A hard drive's cover has one screw inside its gasket line, and the hole round that screw must be closed against dust for the drive's life, at 5 to 60 °C. Measured from the cover's outer face, the screw head lies 0.5 mm down in a round pit; the pit opens, 11.8 mm wide, into a flat round seat 16.8 mm across and 0.25 mm deep, and nothing may stand above the outer face. The chamber breathes through a filter elsewhere, so the pressure across the closure stays small; 2,000,000 are needed a year.

The job is to bridge an 11.8 mm opening and stick to the flat ring round it. There is hardly any pressure to carry, so a film is enough: PET with adhesive, die-cut as a plain disc.

At 16 mm diameter the disc has a sticking band of (16 - 11.8) / 2 = 2.1 mm all round. It also leaves about 0.4 mm to the edge of the seat, so it can be placed slightly off centre and still lie flat.

The film is 0.1 mm thick. In the 0.25 mm seat its outer face ends 0.15 mm below the cover, where a carrier sliding past can't catch its edge. Its inner face stays 0.25 mm clear of the screw head. A round shape needs no turning to fit.

The model, in OpenSCAD:

```openscad
// Pivot seal. Closes the one cover screw that lies inside the gasket

$fn = 96;

SEAL_D = 16;
LABEL_T = 0.1;

cylinder(d = SEAL_D, h = LABEL_T);
```
